Two of these pull a stack of plastic blocks together between steel end pieces; 60,000 a year.

Datum is the middle of the stack. The nuts, M8 and 6.8 mm thick, bear at 154.3 mm on either side, over spring washers. An insulating sleeve is shrunk on from 145 mm one side to 145 mm the other and must stay clear of any nut's travel.

The nut at the fixed end stays put in normal use. The nut at the free end is backed off six turns to release the bars, and must remain fully engaged. When tight, at least 2.5 mm must show beyond each nut. At the fixed end keep the tip within 169 mm of datum, for a socket on a nearby bolt.

Tightening to 6 N m gives about 3.75 kN; a fault can add 1.65 kN. The cabinet is dry, and the part belongs to the earth path.

A headed bolt of this length would be a special, so this is a 340 mm rod threaded M8 at both ends.

The fixed end has only 14 mm of thread. Its nut runs up to the shank and locks there as a head, with 7.2 mm showing and the tip 168.3 mm from datum.

The free end has 25 mm. When tight, 10.7 mm stands beyond the nut; six turns use 7.5 mm and leave 3.2 mm. The thread stops 146.7 mm from datum, just short of the sleeve.

The highest load, 3.75 + 1.65 = 5.4 kN, on the thread's 36.6 mm² gives 148 MPa. S355 is enough.

Stock of 7.94 mm falls within the M8 thread's outside tolerance, so the shank needs no turning. The rod is cut, chamfered 0.8 mm at each end to start the nuts, threaded by die and zinc plated, which keeps it conductive.

The part in CadQuery (millimetres):

```python
"""Stud, free end toward -Z. The origin is its mid-length, 1.74 mm from the middle of the stack toward the free end."""

import cadquery as cq

THREAD = 8
STUD_LENGTH = 340
STUD_CHAMFER = 0.8
STUD_ROD = 7.938  # plain 5/16 in shank between the threads
LONG_THREAD, SHORT_THREAD = 25, 14  # free end, fixed end; the fixed end's nut is run tight against the shank, as a head

result = (
    cq.Workplane("XY", origin=(0, 0, -STUD_LENGTH / 2))
    .circle(THREAD / 2)
    .extrude(LONG_THREAD)
    .faces(">Z")
    .workplane()
    .circle(STUD_ROD / 2)
    .extrude(STUD_LENGTH - LONG_THREAD - SHORT_THREAD)
    .faces(">Z")
    .workplane()
    .circle(THREAD / 2)
    .extrude(SHORT_THREAD)
    .faces("<Z or >Z")
    .edges()
    .chamfer(STUD_CHAMFER)
)
```
